This shaft joins a robot joint's motor to its strain wave gear and leaves room for a 15 mm wire tube through the middle. Positions are along the axis from the joint's seat, positive toward the gear. It carries a 22 mm lip seal (32 to 36), a wave generator of 24 mm bore (8 to 31), 25 × 37 × 7 bearings (−3 to 4 and −31 to −24, the rear one fixed axially), a bonded magnet ring of 28.06 mm bore (−19 to −7), a brake hub of 24.62 mm bore on a 3 × 3 × 6 key (−45.5 to −34.5) and an encoder ring of 24.6 mm bore (−50.2 to −46.2). Inside the tail, a 15 × 21 × 4 bearing supports the tube. The output flange begins at 37. Peak torque is 0.9 N·m at 3030 rpm; 300 a year.

Torque is no problem: at the wave generator's seat, 0.9 N·m gives about 0.4 MPa. Fits and assembly order shape the part. It is turned from 42CrMo4, which can be hardened where the seal's lip runs, and its seats are ground in one setting so that they share one axis.

Diameters fall from a 31 mm collar toward both ends. The front bearing passes over the 24.04 mm press seat of the wave generator, and the magnet ring passes over the rear bearing's 25.01 mm seat. A groove of 23.9 × 1.3 mm behind the rear bearing takes a retaining ring, which fixes the shaft lengthwise.

The 17 mm bore clears the wire tube by 1 mm a side. At the tail it opens to 20.99 mm, 8 mm deep, for the tube's bearing. The 1.8 mm deep keyseat ends just before that pocket, so 2 mm of wall remains under it.

The part in FreeCAD (millimetres):

```python
"""Rotor shaft 17."""

import FreeCAD as App
import Part
from FreeCAD import Vector

LEAD_IN = 0.5
SLIDE_FIT = 0.02
ENCODER_GAP = 5
BOARD_T = 1.6
TAIL_BEARING_W = 4
TAIL_BEARING_IN = 4
KEY = (6, 3, 3)
KEY_SEAT = 1.8
CODE_GAP = 0.8

# The sizes of one drive cartridge; z runs from the face that it is seated on toward its output.
gear_l = 32
cam_bore = 24
flange = 6
stator_bore = 35
stator_l = 18
bearing = (25, 37, 7)
groove = (23.9, 1.3)
brake_l = 12
tail_d = 24.6
bore = 17
tail_bearing_d = 21
lip_d = 22
press = 0.04

gear_z = flange + gear_l
can_z = -6 - stator_l
shield_z = can_z - 10
brake_z = shield_z - brake_l
reader_z = brake_z - ENCODER_GAP - BOARD_T
shaft_z = reader_z + BOARD_T + CODE_GAP
rear_z = can_z - bearing[2]
key_z = shield_z - 1 - KEY[0] / 2


def chamfered(corners):
    """The points of an outline whose corners are (radius, z) or (radius, z, chamfer)."""
    points = []
    for before, corner, after in zip([corners[-1], *corners], corners, [*corners[1:], corners[0]]):
        here = Vector(corner[0], 0, corner[1])
        if len(corner) == 2:
            points.append(here)
            continue
        for other in (before, after):
            side = Vector(other[0], 0, other[1]) - here
            side.normalize()
            points.append(here + side * corner[2])
    return points


def section_of(corners):
    """Half the section of a round piece, from corners (radius, z)."""
    points = chamfered(corners)
    return Part.Face(Part.makePolygon(points + points[:1]))


def ring_section(bore, outside, z0, z1):
    return section_of([(bore / 2, z0), (outside / 2, z0), (outside / 2, z1), (bore / 2, z1)])


def rotor_shaft_section():
    """From the front: the seal's hardened track, the seats of wave generator, bearings and magnets, and the tail for the brake's hub, with the wire tube's bearing inside it."""
    seat = bearing[0] / 2 + 0.005
    cam = (cam_bore + press) / 2
    tail = (tail_d - SLIDE_FIT) / 2
    front = gear_z - 7
    nose = gear_z - 1.5
    pocket = (tail_bearing_d - 0.01) / 2
    floor = shaft_z + TAIL_BEARING_IN + TAIL_BEARING_W
    return section_of([
        (bore / 2, nose), (lip_d / 2, nose, LEAD_IN), (lip_d / 2, front),
        (cam, front, 0.3), (cam, flange + 2),
        (seat, flange + 2, 0.2), (seat, -3),
        (seat + 1.5, -3), (seat + 1.5, -4),
        (seat + 3, -4), (seat + 3, -7),
        (seat + 1.5, -7), (seat + 1.5, can_z, 0.3),
        (seat, can_z), (seat, shield_z),
        (tail, shield_z - 0.4), (tail, shaft_z, 0.3),
        (pocket, shaft_z, 0.3), (pocket, floor),
        (pocket - 0.8, floor), (pocket - 0.8, floor + 0.5),
        (bore / 2, floor + 0.5),
    ])


def keyseat():
    """The cutter of the shaft's keyseat, from its floor outward."""
    x = tail_d / 2 - KEY_SEAT
    r = KEY[1] / 2
    low, high = key_z - KEY[0] / 2, key_z + KEY[0] / 2
    a, b = Vector(x, -r, low + r), Vector(x, -r, high - r)
    c, e = Vector(x, r, high - r), Vector(x, r, low + r)
    slot = Part.Wire([
        Part.LineSegment(a, b).toShape(),
        Part.Arc(b, Vector(x, 0, high), c).toShape(),
        Part.LineSegment(c, e).toShape(),
        Part.Arc(e, Vector(x, 0, low), a).toShape(),
    ])
    return Part.Face(slot).extrude(Vector(KEY[2], 0, 0))


origin, axis = Vector(0, 0, 0), Vector(0, 0, 1)

shaft = rotor_shaft_section().revolve(origin, axis, 360)
shaft = shaft.cut(ring_section(groove[0], stator_bore, rear_z - groove[1], rear_z).revolve(origin, axis, 360))
shaft = shaft.cut(keyseat())

result = shaft.removeSplitter()
Part.show(result)
```
